A drone's front right arm is a channel open below; this piece closes it and holds the drone up at that corner. Measured from the arm's hinge axis, with y along the folded arm, outboard toward -x and z = 0 at the root's underside, the opening is about 8 mm wide along x = -9.4 and 19 mm round under the motor at (-9.6, 76.7), where the arm's lower edge is at z = -1.3. From the hinge the channel leans 27° outboard, and it bends into the line x = -9.4 by y = 28. Its lower edge falls from z = 0 at y = 24 to z = -3.3 at y = 30.5, and rises again to z = -1.3 at y = 66.2. Beyond the round the opening has a nose that reaches y = 88.8. The floor is at z = -33.1. The arm has screw bosses at (-9.4, 34.5), (-9.4, 62.7), (-3.7, 79.1) and (-15.5, 79.1), whose lower ends are at z = -0.5, 1.1, 0.5 and 0.5, and a 7.6 mm long notch in each side wall at y = 44.3. Near the hinge the piece must also close the channel of a sprung slider and the wires' lane. A 3 mm lamp shines down at y = 53.7. In a landing on one foot the whole weight, 1.9 N, can act there from any side. Yearly need: 60,000.

A separate leg would need its own joint at the most heavily bent place, so plate and leg are one ABS moulding.

The leg is a hollow cone, 9.2 mm across at the plate and 7.4 mm at the foot, with a 1.2 mm wall. With 1.9 N sideways at the foot, 31.8 mm below, its root sees 60 N mm, or about 1.1 MPa. That leaves the leg itself room for a landing ten times as hard.

The load then passes into the plate, which is 1.8 mm thick round the leg and 1.1 mm elsewhere. Two screws beside the leg and the nearer one on the beam hold it on three points.

Along the beam the rim has 0.15 mm of play a side. Tabs fill the notches in the arm's walls, and toward the hinge the plate narrows to a tongue under the slider and wires. The lamp sits in a 5 mm boss with a 3.1 mm hole.

The part in CadQuery (millimetres):

```python
"""Leg cover right."""

import math
import cadquery as cq

WALL = 1.2
PLAY = 0.15
CLEAR_D = 2.0
WELL_D = 3.8
WELL_BOSS_D = 5.8
STANCE = 3.5
ARM_Z, OFFSET, LEAN, MOTOR, STEP, RAMP, DIP, TAB = 29.6, 9.4, 27, (9.6, 76.7), 21, (24, 30.5), 3.3, 44.3
ARM_HALF = 5.1
ARM_WALL = 1.1
KNEE_R = 40
ROOT_RIB = (1.6, 2.9)
ROOT_RIB_PAST = 4
RELIEF_FROM = 10
SEAT_R = 10.5
SEAT_FOOT = -1.3
BUMP_AT = 7.2
BUMP_R = 6
TAB_LENGTH, TAB_H, LEG_AT, LEG_D, LEG_FOOT_D, ARM_LAMP_BACK = 7.6, 4.2, 6.5, 9.2, 7.4, 23
COVER_START, GATE_FLAT, LEG_PLATE, LEG_SCREW_R, LEG_SCREW_TURN = 5.9, 0.4, 1.8, 6.4, 68
SIDES = (1, -1)

UNDERSIDE = [(-20, 0), (RAMP[0], 0), (RAMP[1], -DIP), (MOTOR[1] - SEAT_R, SEAT_FOOT), (110, SEAT_FOOT)]
KNEE_START = OFFSET / math.sin(math.radians(LEAN)) - KNEE_R * math.tan(math.radians(LEAN / 2))
KNEE_END = KNEE_START + KNEE_R * math.radians(LEAN)


def slope(angle):
    return math.tan(math.radians(angle))


def turned(x, y, angle):
    c, s = math.cos(math.radians(angle)), math.sin(math.radians(angle))
    return x * c - y * s, x * s + y * c


def between(rows, at):
    """Straight-line value of a table's second column at a value of its first."""
    a, b = next(((a, b) for a, b in zip(rows, rows[1:]) if at <= b[0]), rows[-2:])
    return a[1] + (b[1] - a[1]) * (at - a[0]) / (b[0] - a[0])


def peg(x, y, z0, z1, d):
    """A round boss or core pin, d across."""
    return cq.Workplane(origin=(x, y, z0)).circle(d / 2).extrude(z1 - z0)


def arm_line(s):
    """Place and heading of the arm's middle line at a length s from the hinge."""
    if s <= KNEE_START:
        return *turned(0, s, -LEAN), LEAN
    knee_y = OFFSET / slope(LEAN) + KNEE_R * slope(LEAN / 2)
    left = (KNEE_END - s) / KNEE_R
    if left > 0:
        return OFFSET - KNEE_R * (1 - math.cos(left)), knee_y - KNEE_R * math.sin(left), math.degrees(left)
    return OFFSET, knee_y - KNEE_R * left, 0


def beside(s, out):
    """A point so far outboard of the arm's middle line."""
    x, y, heading = arm_line(s)
    dx, dy = turned(out, 0, -heading)
    return x + dx, y + dy


def band(start, end, inner, outer):
    """A strip of the plan that follows the arm's middle line."""
    count = math.ceil((end - start) / 4)
    lengths = [start + (end - start) * k / count for k in range(count + 1)]
    return [*(beside(s, outer) for s in lengths), *(beside(s, inner) for s in lengths[::-1])]


def arm_plate(half):
    """The arm from a place on the root to the motor, so far to each side of the middle line."""
    middle = (KNEE_START + KNEE_END) / 2
    return (
        cq.Workplane(origin=(0, 0, -5))
        .moveTo(*beside(COVER_START, half))
        .lineTo(*beside(KNEE_START, half))
        .threePointArc(beside(middle, half), beside(KNEE_END, half))
        .lineTo(OFFSET + half, MOTOR[1])
        .lineTo(OFFSET - half, MOTOR[1])
        .lineTo(*beside(KNEE_END, -half))
        .threePointArc(beside(middle, -half), beside(KNEE_START, -half))
        .lineTo(*beside(COVER_START, -half))
        .close()
        .extrude(8)
    )


def under_arm(lift=0.0):
    """All that lies below the arm's lower edge."""
    points = [*((y, z + lift) for y, z in UNDERSIDE), (110, -60), (-20, -60)]
    return cq.Workplane("YZ", origin=(-30, 0, 0)).polyline(points).close().extrude(75)


def bump():
    """The motor seat's nose, which takes a blade guard."""
    lean = math.asin((SEAT_R - 0.3 - BUMP_R) / BUMP_AT)
    tip, foot = BUMP_AT + BUMP_R / math.sin(lean), 4.5
    half = (tip - foot) * math.tan(lean)
    side, top = BUMP_R * math.cos(lean), BUMP_AT + BUMP_R * math.sin(lean)
    return (
        cq.Workplane(origin=(*MOTOR, -5))
        .moveTo(half - 1, 1)
        .lineTo(half, foot)
        .lineTo(side, top)
        .threePointArc((0, BUMP_AT + BUMP_R), (-side, top))
        .lineTo(-half, foot)
        .lineTo(-half + 1, 1)
        .close()
        .offset2D(-(ARM_WALL + PLAY))
        .extrude(8)
    )


def cover_seat(y):
    """Height at which the cover's boss meets the arm's."""
    return between(UNDERSIDE, y) + 2.6


def tab_notch(reach):
    low, half = between(UNDERSIDE, TAB), TAB_LENGTH / 2 - PLAY
    top = low + TAB_H - PLAY
    return (
        cq.Workplane("YZ", origin=(OFFSET, 0, 0))
        .polyline([(TAB - half - 0.4, low - 3), (TAB + half + 0.4, low - 3), (TAB + half, top), (TAB - half, top)])
        .close()
        .extrude(reach, both=True)
    )


def guard_notch(more):
    y0, y1, height = BUMP_AT + BUMP_R - 1.3, 20, 8 - (1.2 - more)
    width, length, flare = 4.6 + 2 * more, y1 - y0 + 2 * more, height * slope(2)
    return (
        cq.Workplane(origin=(MOTOR[0], MOTOR[1] + (y0 + y1) / 2, 1.2 - more))
        .rect(width, length)
        .workplane(offset=height)
        .rect(width + 2 * flare, length + 2 * flare)
        .loft(ruled=True)
    )


def leg(inset=0.0):
    foot = -ARM_Z - STANCE
    taper = (LEG_D - LEG_FOOT_D) / 2 / (SEAT_FOOT - foot)
    top, r = SEAT_FOOT + 1.6 * inset, LEG_D / 2 - inset
    height = top - (foot + inset)
    cone = cq.Solid.makeCone(r, r - height * taper, height, cq.Vector(MOTOR[0], MOTOR[1] + LEG_AT, top), cq.Vector(0, 0, -1))
    return cq.Workplane(obj=cone)


# The plate that closes an arm from below, with a tab in each side wall and a status lamp's seat
x, y = MOTOR
half = ARM_HALF - ARM_WALL - PLAY
seat_r = SEAT_R - ARM_WALL - PLAY
lamp_y = y - ARM_LAMP_BACK
lamp_seat = between(UNDERSIDE, lamp_y) + 3
cover_screws = [(OFFSET, RAMP[1] + 4), (OFFSET, y - 14)]

cover = arm_plate(half).union(peg(x, y, -5, 3, 2 * seat_r)).union(bump()).union(tab_notch(ARM_HALF - 0.2))

# At the root only a tongue under the detent and the wires is left; a flat on the rim takes the gate's stub
cover = cover.cut(guard_notch(1.0 + PLAY))
for way, end in ((1, STEP + ROOT_RIB_PAST), (-1, RELIEF_FROM)):
    strip = band(2, end + 2 * PLAY, way * (ROOT_RIB[0] - PLAY), way * 7)
    cover = cover.cut(cq.Workplane(origin=(0, 0, -6)).polyline(strip).close().extrude(10))
cover = cover.cut(cq.Workplane(origin=(x + seat_r - GATE_FLAT, y - 4, -6)).box(12, 8, 10, centered=False))

thick_from = cover_screws[1][1]
thick = under_arm(LEG_PLATE).intersect(
    cq.Workplane(origin=(-30, thick_from, -9)).box(75, 110 - thick_from, 18, centered=False)
)
cover = cover.intersect(under_arm(ARM_WALL).union(thick))

tab_w, tab_inset = ARM_HALF - half - 0.03, 8 * slope(0.6)
for way in SIDES:
    tab = (
        cq.Workplane(origin=(OFFSET + way * (half + ARM_HALF - 0.07) / 2, TAB, -4))
        .rect(tab_w, 12)
        .workplane(offset=8)
        .rect(tab_w - 2 * tab_inset, 12 - 2 * tab_inset)
        .loft(ruled=True)
    )
    cover = cover.union(tab.intersect(tab_notch(8)))

for bx, by in cover_screws:
    cover = cover.union(peg(bx, by, -4, cover_seat(by), WELL_BOSS_D - 0.1))
cover = cover.union(peg(OFFSET, lamp_y, -4, lamp_seat, 5)).cut(under_arm())
for bx, by in cover_screws:
    cover = cover.cut(peg(bx, by, -5, 3, CLEAR_D)).cut(peg(bx, by, -5, cover_seat(by) - WALL, WELL_D))
cover = cover.cut(peg(OFFSET, lamp_y, -5, 5, 3.1))

cover = cover.union(leg()).edges("<Z").fillet(0.5).cut(leg(WALL))

# Either side of a leg; with the nearer cover screw they hold it on three points.
for way in SIDES:
    dx, dy = turned(0, LEG_SCREW_R, way * LEG_SCREW_TURN)
    cover = cover.cut(peg(x + dx, y + dy, -5, 3, CLEAR_D))
    cover = cover.cut(peg(x + dx, y + dy, -2, SEAT_FOOT + LEG_PLATE - WALL, WELL_D - 0.2))

result = cover.mirror("YZ")
```
